Design the fixed axle of a wire saw's guide pulley. It stands out from one side of a flat steel arm.

All distances are from the arm's face on the pulley side.
- The arm is 12 mm thick, with a 16.5 mm hole.
- Two 6204-2RS bearings, sealed on both sides, sit side by side from 14 to 42 mm. Their outer rings turn with the pulley. The inner rings measure 28.6 mm outside.
- The pulley's rear bore is 40 mm and starts at 9 mm.
- The pulley's front cover is closed, with its inner face at 51 mm.
- The wire runs at 33 mm.

Behind the arm there is room for a spanner. The wire presses on the pulley with up to 2.2 kN, at 2,600 rpm, in spray and grit. A dealer must be able to change the pulley with hand tools. 120 a year.

The load always comes from one side and the inner rings stand still, so they may slide: the seat is ground to 19.99 mm. It runs from 14 to 47 mm, clear of the cover, with a circlip's groove just in front of the bearings.

Between bearings and arm I leave a 27 mm collar, which rests on the inner ring without touching the outer. An M16 thread passes through the arm and takes a nut. Behind it a 12 mm pin has two flats, 10 mm across, so a spanner can hold the axle while the nut is turned.

The moment at the arm is 2.2 kN x 33 mm = 73 N m. If the thread's 13.5 mm core carried it alone, it would see about 300 MPa. That is close to C45's yield, so the nut must be tight: the collar then shares the load. The axle is turned from bar and zinc-plated, but the ground seat is masked and then greased: 8 µm of zinc would bring it to about 20.006 mm, and the rings would no longer slide on.

CAD program (CadQuery, mm):

```python
"""Guide axle. z runs along it, from the pulley's front toward the nut; the arm's face on the pulley side is at z = 11."""

import cadquery as cq

B6204 = (20, 47, 14, 28.6)
CLIP_GROOVE = (19, 1.5)
AXLE_SEAT_D = B6204[0] - 0.01
HEAD_Y = 23
WIRE_Y = -22
TYRE_W = 38
TYRE_BACK = WIRE_Y + TYRE_W / 2
ARM_T = 12


def clip_groove(z):
    d, width = CLIP_GROOVE
    return cq.Workplane("XY", origin=(0, 0, z - width / 2)).circle(d).circle(d / 2).extrude(width)


GUIDE_BEARING_Y = TYRE_BACK - 2 * B6204[2]
GUIDE_TAIL_Y, GUIDE_PIN = HEAD_Y + 24, (12, 11, 10)  # a spanner holds the axle by this pin while its nut is tightened: diameter, length and flats

nose, (pin, length, flats) = GUIDE_BEARING_Y - 5, GUIDE_PIN
axle = (
    cq.Workplane("XY", origin=(0, 0, nose))
    .circle(AXLE_SEAT_D / 2)
    .extrude(TYRE_BACK - nose)
    .faces("<Z").edges().chamfer(0.8)
    .faces(">Z").workplane()
    .circle(27 / 2)
    .extrude(HEAD_Y - ARM_T - TYRE_BACK)
    .faces(">Z").workplane()
    .circle(16 / 2)
    .extrude(GUIDE_TAIL_Y - (HEAD_Y - ARM_T))
    .faces(">Z").edges().chamfer(1.5)
    .faces(">Z").workplane()
    .circle(pin / 2)
    .extrude(length)
    .faces(">Z").edges().chamfer(0.8)
)
axle = axle.cut(clip_groove(GUIDE_BEARING_Y - CLIP_GROOVE[1] / 2))

beside_flats = (
    cq.Workplane("XY", origin=(0, 0, GUIDE_TAIL_Y + 1))
    .pushPoints([(0, side * (flats / 2 + pin) / 2) for side in (-1, 1)])
    .rect(2 * pin, pin - flats / 2)
    .extrude(length - 1)
)

result = axle.cut(beside_flats)
```
